A small DC motor drives a robot's wheel through this worm, at 8,600 rpm and 0.017 N m, with short peaks half as high again, in both directions. Along its axis from the middle of the mesh, the motor's knurled 2.3 mm shaft reaches in to +7.5 mm and its front boss begins at +20.4, while a 4 × 9 × 4 ball bearing sits from −16.5 to −12.5 and has to take the thrust of about 25 N either way. The acetal wheel it drives has 50 teeth of normal module 0.7 with a right-hand helix of 11.54°, is 5 mm wide, runs 21.48 mm away and must turn 25 times slower; the housing leaves a radius of 5.6 mm, and the yearly need is 200,000.

With 50 teeth and a ratio of 25, the worm has two starts. The wheel's helix then fixes the pitch diameter: 2 × 0.7 / sin 11.54° = 7 mm.

I turn it from free-cutting brass, which runs well against acetal. Journal and thread are cut in one chucking, so they run true to each other at 8,600 rpm. The thread is 14 mm long, which is ample, as the wheel's teeth touch it over less than 4 mm of its length. Beside it the neck and hub are 5.1 mm thick, just under the thread's root of 5.25 mm, so the threading tool runs out freely.

The bearing sits between a shoulder and a clip in a groove of 3.2 mm, which takes the thrust both ways and keeps it off the motor. At the other end a bore 9.5 mm deep is pressed on the motor's shaft until the shaft meets its flat floor. That sets the length without a gauge.

CAD program (build123d, mm):

```python
"""Worm."""

import math
from functools import cache
from build123d import *

PRESSURE = 20
WORM_MODULE = 0.7
WORM_STARTS = 2
WORM_PD = 7
LEAD_ANGLE = math.degrees(math.asin(WORM_STARTS * WORM_MODULE / WORM_PD))
WORM_PITCH = math.pi * WORM_MODULE / math.cos(math.radians(LEAD_ANGLE))
LEAD = WORM_STARTS * WORM_PITCH
WORM_BEARING = (4, 9, 4)  # 684
WORM_BEARING_AT = -16.5
WORM_HALF, WORM_HUB_D, WORM_END, WORM_TIP, WORM_BORE_L, WORM_NECK_D = 7, 5.1, 17, -18.5, 9.5, 5.1
CLIP_GROOVE_D, CLIP_T = 3.2, 0.6  # DIN 6799
MOTOR_SHAFT_D = 2.3
PRESS = 0.03
CUT = Mode.SUBTRACT


def tan(degrees):
    return math.tan(math.radians(degrees))


def turned(profile, mode=Mode.ADD):
    """Revolves a profile of (radius, z) corners about Z; a third number rounds its corner."""
    section = Face(Wire.make_polygon([(r, 0, z) for r, z, *_ in profile]))
    for r, z, radius in (corner for corner in profile if len(corner) == 3):
        section = section.fillet_2d(radius, [section.vertices().sort_by_distance((r, 0, z))[0]])
    add(Solid.revolve(section, 360, Axis.Z), mode=mode)


def hole(d, mouth, floor, draft=0.0, lead_in=0.0):
    """A hole that is d across at its mouth, below any lead-in."""
    way = math.copysign(lead_in, floor - mouth)
    entry = [(d / 2 + lead_in, mouth), (d / 2, mouth + way)] if lead_in else [(d / 2, mouth)]
    turned([(0, mouth), *entry, (d / 2 - abs(floor - mouth) * tan(draft), floor), (0, floor)], CUT)


WORM_TIP_R, WORM_ROOT_R = WORM_PD / 2 + WORM_MODULE, WORM_PD / 2 - 1.25 * WORM_MODULE
WORM_PITCHES = math.ceil(WORM_HALF / WORM_PITCH)
WORM_GROOVE_FLOOR = WORM_PITCH / 2 - 2.5 * WORM_MODULE * tan(PRESSURE)
WORM_JOURNAL_D = WORM_BEARING[0] + 0.006  # fit m5
CLIP_AT = WORM_BEARING_AT - CLIP_T


def worm_profile():
    """(radius, z) from the journal's tip to the hub's face, without the clip's groove."""
    journal, neck, hub, shoulder = WORM_JOURNAL_D / 2, WORM_NECK_D / 2, WORM_HUB_D / 2, WORM_BEARING_AT + WORM_BEARING[2]
    return [(journal - 0.3, WORM_TIP), (journal, WORM_TIP + 0.3), (journal, shoulder), (neck, shoulder), (neck, -WORM_HALF), (WORM_TIP_R, 1 - WORM_HALF),
            (WORM_TIP_R, WORM_HALF - 1), (hub, WORM_HALF), (hub, WORM_END - 0.3), (hub - 0.3, WORM_END)]


@cache
def make_worm():
    out = WORM_TIP_R + 0.2
    mouth = WORM_GROOVE_FLOOR / 2 + (out - WORM_ROOT_R) * tan(PRESSURE)
    with BuildPart() as groove:
        with BuildLine():
            Helix(LEAD, LEAD, WORM_PD / 2)
        with BuildSketch(Plane.XZ):
            Polygon((WORM_ROOT_R, -WORM_GROOVE_FLOOR / 2), (out, -mouth), (out, mouth), (WORM_ROOT_R, WORM_GROOVE_FLOOR / 2), align=None)
        sweep(is_frenet=True)
    with BuildPart() as worm:
        turned([(0, WORM_TIP), *worm_profile(), (0, WORM_END)])
        for k in range(-WORM_PITCHES - 1, WORM_PITCHES):
            with Locations((0, 0, k * WORM_PITCH)):
                add(groove.part, mode=CUT)
        turned([(CLIP_GROOVE_D / 2, CLIP_AT - 0.05), (3, CLIP_AT - 0.05), (3, WORM_BEARING_AT), (CLIP_GROOVE_D / 2, WORM_BEARING_AT)], CUT)
        hole(MOTOR_SHAFT_D - PRESS, WORM_END, WORM_END - WORM_BORE_L, lead_in=0.3)  # the shaft is pressed in until it meets the flat floor
    return worm.part


result = make_worm()
```
